A contactor pole carries 125 A through two parallel moving bridges; this is one of them. It joins two fixed contacts when the carrier pushes it onto them, and breaks the arc at both ends.

Datum is the sill of its window in the plastic carrier, midway along the bridge. The window is 5.3 mm wide at its narrowest and its wall is 10 mm thick along the bridge. A coil spring, 5 mm outside, sits between the bridge and a seat 16.5 mm above the sill; it is 11.5 mm long while the bridge rests on the sill and presses with 15 N when shut. Contact tips, 9 x 5 x 1.5 mm, get brazed on, centred 14 mm to each side, with their faces 4.5 mm below the sill. The opening it passes through is 38.7 mm long at its narrowest. Arc hoods cover both ends, so keep everything under 7.5 mm above the sill. Stay below 3 A/mm². We need 16,000 a year.

Each bridge carries 62.5 A. In copper ETP, 5 mm thick and 5 mm deep at the middle, that is 2.5 A/mm². Bending is trivial: 7.7 N x 14 mm over that section gives 5 MPa.

It is blanked from flat sheet and stands on edge in the window, with 0.3 mm of play in the width. Silver plating follows once the tips are brazed on, with their faces masked.

A recess 10.6 mm wide and 3 mm deep sits astride the window's wall, so the carrier holds the bridge lengthwise without a fastener. The legs beside it give the tips their flat seats, and with 1.5 mm tips the faces come 4.5 mm below the sill.

On top, a notch 5.8 mm wide and 1.5 mm deep keeps the spring centred. From its shoulders, 6.5 mm above the sill, the edge slopes down to a depth of 5 mm at the ends. The length is 38 mm, about 0.35 mm short of the opening at each end.

The part in OpenSCAD (millimetres):

```openscad
// Bridge. Stands on edge astride the sill of its window in the carrier's tower, with a notch for its spring.
// Drawn lying flat: Y is up as fitted, from the underside of the legs, so the sill is at Y = 3. Z runs through the thickness from one face.

$fn = 96;

BRIDGE_L = 38;
BRIDGE_T = 5;
BRIDGE_SEAT = 3;
BRIDGE_H = 8;
TOWER = [17.4, 10];
CONTACT_SPRING_OUTER = 5;
FILLET_R = 0.5;

function both_sides(corners) = concat(
    [for (i = [len(corners) - 1 : -1 : 0]) [-corners[i][0], corners[i][1]]],
    corners
);

seat = TOWER[1] / 2 + 0.3;
end = BRIDGE_L / 2;
notch = CONTACT_SPRING_OUTER / 2 + 0.4;

// Rounds the inner corners, then the outer ones.
module rounded(r) {
    offset(r = r) offset(delta = -r)
        offset(r = -r) offset(delta = r)
            children();
}

module bridge() {
    linear_extrude(height = BRIDGE_T)
        rounded(FILLET_R)
            polygon(both_sides([
                [seat, BRIDGE_SEAT],
                [seat, 0],
                [end, 0],
                [end, 5],
                [seat + 2, BRIDGE_H + 1.5],
                [notch, BRIDGE_H + 1.5],
                [notch, BRIDGE_H]
            ]));
}

bridge();
```
